Three jaws of a small electric gripper slide in and out in this part, which closes the gripper from below. Its upper face is the datum, with angles about the gripper's axis.

- It fits under a neck 42 mm in diameter with M2.5 threads on a 36 mm circle at 0, 120 and 240°. Two 2.5 mm dowels stand on that circle at 22 and 218°. A hard flat plate covers the upper face.
- The jaws stand at 60, 180 and 300°. Each has a head 11.9 mm wide, 3.4 high and 14.6 long behind a short point, and a stem 6.9 mm wide that hangs 12.5 mm down.
- Over a travel of 4.5 mm, the stems move between 4.8 and 20.8 mm from the axis, and the full width of the heads between 3.7 and 22.8 mm.
- Each finger presses with 50 N, 36.5 mm below the datum. The jaw is driven from 2.6 mm above it.
- Greased, indoors; 300 a year.

The finger's force tips the jaw more than it pushes it. With the jaw right out, about 12.8 mm of its head is still inside: 50 × 39 / 12.8 ≈ 150 N at each end. The guide needs firm ledges, and grease against galling.

So it is a disc, 42 mm across and 7.5 mm thick, with three T-shaped ways. The upper grooves are 12 mm wide and 3.5 mm deep, the slots below 7 mm wide. This leaves ledges 2.5 mm wide and 4 mm thick under each head, and 0.1 mm of play.

The grooves meet in the middle, but the slots end 4.5 mm from the axis. The core left there joins the three sectors into one piece. Each sector has its own screw.

Everything can be milled straight down, the slots being open at the rim. The 6061-T6 is left bare, so the ways depend on their grease, and their wear against the hardened jaws is to be tested.

CAD program (build123d, mm):

```python
"""Jaw guide."""

import math
from build123d import *

EDGE = 1  # chamfer on outer edges
DOWEL_FIT = 0.02  # a dowel's hole is reamed so much under where it is pressed in, and over where it slips in
CLEAR = {2.5: 2.9, 3: 3.4, 4: 4.5, 5: 5.5, 6: 6.6}
NECK_D = 42
GUIDE_T = 7.5
GUIDE_CIRCLE = 36
GUIDE_DOWEL = 2.5
JAW_ANGLES = (60, 180, 300)
JAW_WING = 12
JAW_WING_T = 3.5
JAW_STEM = 7
DOWN = (Align.CENTER, Align.CENTER, Align.MAX)


def polar(radius, angle):
    return radius * math.cos(math.radians(angle)), radius * math.sin(math.radians(angle))


def ring(diameter, count, start=0):
    return [polar(diameter / 2, start + 360 * k / count) for k in range(count)]


GUIDE_SCREWS, GUIDE_DOWELS = ring(GUIDE_CIRCLE, 3), [polar(GUIDE_CIRCLE / 2, 22), polar(GUIDE_CIRCLE / 2, 218)]


def rims(builder, *heights):
    """The outer edges of the largest face at each height."""
    level = [max((f for f in builder.faces().filter_by(Plane.XY) if abs(f.center().Z - z) < 1e-6), key=lambda f: f.area) for z in heights]
    return [edge for face in level for edge in face.outer_wire().edges()]


with BuildPart() as guide:
    Cylinder(NECK_D / 2, GUIDE_T, align=DOWN)
    chamfer(rims(guide, -GUIDE_T), EDGE)
    with BuildSketch():
        with PolarLocations(NECK_D / 2, 3, JAW_ANGLES[0]):
            Rectangle(NECK_D, JAW_WING)
    extrude(amount=-JAW_WING_T, mode=Mode.SUBTRACT)
    with BuildSketch():
        with PolarLocations(NECK_D / 2, 3, JAW_ANGLES[0]):
            SlotCenterToCenter(26, JAW_STEM)
    extrude(amount=-GUIDE_T, mode=Mode.SUBTRACT)
    with Locations(*GUIDE_SCREWS):
        Hole(CLEAR[2.5] / 2)
    with Locations(*GUIDE_DOWELS):
        Hole((GUIDE_DOWEL + DOWEL_FIT) / 2)

result = guide.part
```
